We need the outer shell of the stand under a floor-mounted robot arm. It closes the stand against spatter and boots, and the arm's foot is clamped down on it.

Heights count from the floor, on the stand's axis. The arm's foot rests at 330 mm. Under the shell lies a deck disc, its top at 327 mm, 740 mm across with a 520 mm opening, through which the floor anchors are tightened. That opening must stay free. Six upright ribs carry the deck; their outer edges run straight from radius 543 at height 10 to radius 466 at height 307. A floor ring, 1,088.5 mm across and 10 mm thick, lies at the bottom. Deck and ring are mild steel.

Three M16 bolts pass down into the deck at (322, 0) and (-172, ±262). An M4 earth screw goes in at (-425, -130). The ribs bear the arm's weight. Stay within 1,250 mm across. 300 a year.

The ribs already draw the shape: a flat top and a cone leaning out by about 14°. Rolled from flat sheet, the cone would need a long seam and a separate top. Spinning makes both in one piece of 3 mm S235, and one mandrel serves all 300 a year.

The top runs in to the 520 mm opening and turns into the cone over a 15 mm outside radius. At the bottom the shell is about 1,099 mm across and meets the floor ring's upper edge, ready for welding. It ends 1 to 2 mm above the floor, so the ring stands on the floor and the shell doesn't.

The three bolt holes are 18 mm, which gives M16 bolts 1 mm all round. The earth screw's thread is cut straight into the sheet: 3 mm holds four turns of M4. Painting comes after welding, with the earth screw's thread plugged and a 12 mm disc round it masked: paint there could cut the shell off from its earth.

CAD program (build123d, mm):

```python
"""Pedestal skirt."""

import math
from collections import namedtuple
from build123d import *

Cut = namedtuple("Cut", "kind at out d depth core lead fine run", defaults=[0, 0, 0, None])  # fine: the pitch of a fine thread; run: from a slot's middle to the centre of one end
PITCH = {3: 0.5, 4: 0.7, 5: 0.8, 6: 1, 8: 1.25, 10: 1.5, 12: 1.75, 16: 2, 20: 1.5, 25: 1.5, 32: 1, 36: 1.5}
FACED = ("back face", "spot face")


def polar(r, angle, about=(0, 0)):
    return about[0] + r * math.cos(math.radians(angle)), about[1] + r * math.sin(math.radians(angle))


def corners(a, b, about=(0, 0)):
    return [(about[0] + i * a, about[1] + j * b) for i, j in ((1, 1), (-1, 1), (-1, -1), (1, -1))]


def normal(way):
    if isinstance(way, Plane):
        return way.z_dir
    return Vector(*(float(way[0] + "1") * (k == way[1]) for k in "XYZ"))


def spot(way, level, p=(0, 0)):
    """A point on the face that looks along way ("+Y", or a Plane); p holds its other two coordinates."""
    if isinstance(way, Plane):
        return way.from_local_coords((*p, level))
    return Vector({"X": (level, *p), "Y": (p[0], level, p[1]), "Z": (*p, level)}[way[-1]])


def cuts_of(kind):
    return lambda way, level, points, d, depth, core=0: [Cut(kind, spot(way, level, p), normal(way), d, depth, core) for p in points]


drilled, tapped, threaded, reamed, sunk, countersunk, seat, bored, spigot = map(cuts_of, ("drill", "tap", "tap through", "ream", "sink", "countersink", "seat", "bore", "spigot"))


def pitch_of(cut):
    return cut.fine or PITCH[cut.d]


PEDESTAL_FOOT, PEDESTAL_TOP, PEDESTAL_HIGH = 1100, 930, 330
SKIRT_WALL = 3
DECK_HOLE = 520
FOOT_BOLTS = [(322, 0), (-172, 262), (-172, -262)]
SKIRT_EARTH = (-425, -130)
SKIRT_CUTS = drilled("+Z", PEDESTAL_HIGH, FOOT_BOLTS, 18, SKIRT_WALL) + threaded("+Z", PEDESTAL_HIGH, [SKIRT_EARTH], 4, SKIRT_WALL)


def outline(points, r=0):
    face = Face(Wire.make_polygon([Vector(p) for p in points]))
    face = face if face.normal_at().Z > 0 else Face(Wire.make_polygon([Vector(p) for p in points[::-1]]))
    return face.fillet_2d(r, face.vertices()) if r else face


def oblong(wide, high, r=0, about=(0, 0)):
    return outline(corners(wide / 2, high / 2, about), r)


def disc(d, about=(0, 0)):
    return Face(Wire.make_circle(d / 2, Plane((*about, 0))))


def belt_round(lobes, less=0):
    """The outline drawn taut round circles (a, b, radius), which are listed anticlockwise."""
    lobes = [(a, b, r - less) for a, b, r in lobes]
    pairs = list(zip(lobes, lobes[1:] + lobes[:1]))
    leave = [math.degrees(math.atan2(q[1] - p[1], q[0] - p[0]) - math.acos((p[2] - q[2]) / math.dist(p[:2], q[:2]))) for p, q in pairs]
    edges = []
    for k, (p, q) in enumerate(pairs):
        wrap = (leave[k] - leave[k - 1]) % 360
        edges.append(Edge.make_three_point_arc(*(polar(p[2], leave[k - 1] + wrap * t, p) for t in (0, 0.5, 1))))
        edges.append(Edge.make_line(polar(p[2], leave[k], p), polar(q[2], leave[k], q)))
    return Face(Wire(edges))


def slot(wide, travel, about=(0, 0), swing=0):
    """The room of a round pin that moves by travel each way."""
    return belt_round([(*polar(s * travel, swing, about), wide / 2) for s in (1, -1)])


def cutter(cut):
    """The room that one hole, seat or spigot takes, with its mouth at z = 0."""
    r, deep, over, point = cut.d / 2, -cut.depth, 0.01, 0.6
    if cut.kind == "slot":
        return Solid.extrude(slot(cut.d, cut.run.length), (0, 0, deep))
    if cut.kind in FACED:
        return Solid.extrude(oblong(cut.d, cut.d, cut.core) if cut.core else disc(cut.d), (0, 0, deep))
    if cut.kind == "tap":
        core, floor = round(cut.d - pitch_of(cut), 1) / 2, deep - 2 * pitch_of(cut)
        section = [(0, over), (r, over), (r, deep), (core, deep), (core, floor), (0, floor - point * core * (cut.d < 25))]
    elif cut.kind == "ream" and cut.d <= max(13, 2 * cut.depth):
        drill = r - 0.04
        section = [(0, over), (r, over), (r, deep), (drill, deep), (drill, deep - 0.95), (0, deep - 1 - point * (drill - 0.06))]
    elif cut.kind == "ream":
        section = [(0, over), (r, over), (r, deep), (r - 0.25, deep), (r - 0.25, deep - 1), (0, deep - 1)]
    elif cut.kind == "countersink":
        section = [(0, over), (cut.core / 2 + over, over), (r, r - cut.core / 2), (r, deep - over), (0, deep - over)]
    else:
        deep -= over * (cut.kind in ("drill", "tap through"))
        section = [(cut.core / 2, 0), *[(r + cut.lead, 0)] * bool(cut.lead), (r, -cut.lead), (r, deep), (cut.core / 2, deep)]
    return Solid.revolve(Plane.XZ * outline(section), 360, Axis.Z)


def bore(cuts):
    for kind in dict.fromkeys((c.kind, c.d) for c in cuts):
        add([Plane(c.at, x_dir=c.run, z_dir=c.out).location * cutter(c) for c in cuts if (c.kind, c.d) == kind], mode=Mode.SUBTRACT)


def skirt_line(less, steps=2):
    """The skirt's outside (less = 0) or inside, from the deck to the floor: the flat, the rounded edge and the cone."""
    lean, r = math.degrees(math.atan((PEDESTAL_FOOT - PEDESTAL_TOP) / 2 / PEDESTAL_HIGH)), 15
    centre = (PEDESTAL_TOP / 2 - r * math.tan(math.radians(45 - lean / 2)), PEDESTAL_HIGH - r)
    edge = [polar(r - less, a, centre) for a in (90 - (90 - lean) * k / steps for k in range(steps + 1))]
    return [(DECK_HOLE / 2, PEDESTAL_HIGH - less), *edge, polar((centre[1] + 2) / math.cos(math.radians(lean)), lean - 90, edge[-1])]


with BuildPart() as skirt:
    with BuildSketch(Plane.XZ):
        with BuildLine():
            lines = skirt_line(0), skirt_line(SKIRT_WALL)
            for line in lines:
                Line(*line[:2])
                ThreePointArc(*line[1:4])
                Line(*line[3:])
            for end in (0, -1):
                Line(lines[0][end], lines[1][end])
        make_face()
    revolve(axis=Axis.Z)
    bore(SKIRT_CUTS)

result = skirt.part
```
